Where the mains cord leaves a hand-held tool it must not kink or chafe. The cord is 7.8 mm across. It passes through a 15 mm hole in the handle's end wall, which is 2.5 mm thick and split through the hole's centre, so parts can be laid in before the halves close. Inside, 14 mm is free behind the wall's outer face before the cord's clamp, which takes the pull. Outside, stay within 100 mm of the wall. The cord is dragged and bent in all directions, outdoors, among oil and chips. We build 3,000 tools a year.

Bending should spread along the cord instead of gathering at the wall, so the guard has to grow softer toward its end. I mould it in chloroprene rubber, which stands weather and oil.

It reaches 73 mm out of the wall, about nine cord diameters. The outside tapers from 16 to 12.4 mm, so the wall round the cord thins from 4.1 to 2.3 mm. A rounded bead, 15.6 mm across, ends it and keeps the mouth from tearing.

The split wall makes fixing simple. A 14.9 mm neck lies in the hole, between the 16 mm shoulder outside and a flange 18.6 mm across and 3 mm thick inside. Once the handle closes, the guard cannot come out. The flange ends 5.6 mm behind the wall's outer face, well clear of the clamp. The mould is split lengthwise round a core pin that forms the bore.

The model, in CadQuery:

```python
"""Cord guard."""

import cadquery as cq

WALL = 2.5
NOSE_X = 221
CORD_D = 7.8
GUARD_END = 294

bore, length = CORD_D / 2, GUARD_END - NOSE_X

result = (
    cq.Workplane("XZ")
    .moveTo(bore, -5.6)
    .lineTo(9.3, -5.6)
    .lineTo(9.3, -WALL - 0.1)
    .lineTo(7.45, -WALL - 0.1)
    .lineTo(7.45, 0.1)
    .lineTo(8, 0.1)
    .lineTo(6.2, length - 5)
    .lineTo(7.8 - 1.5, length - 5)
    .tangentArcPoint((7.8, length - 5 + 1.5), relative=False)
    .lineTo(7.8, length - 3)
    .tangentArcPoint((7.8 - 3, length), relative=False)
    .lineTo(bore, length)
    .close()
    .revolve(360, (0, 0, 0), (0, 1, 0))
)
```
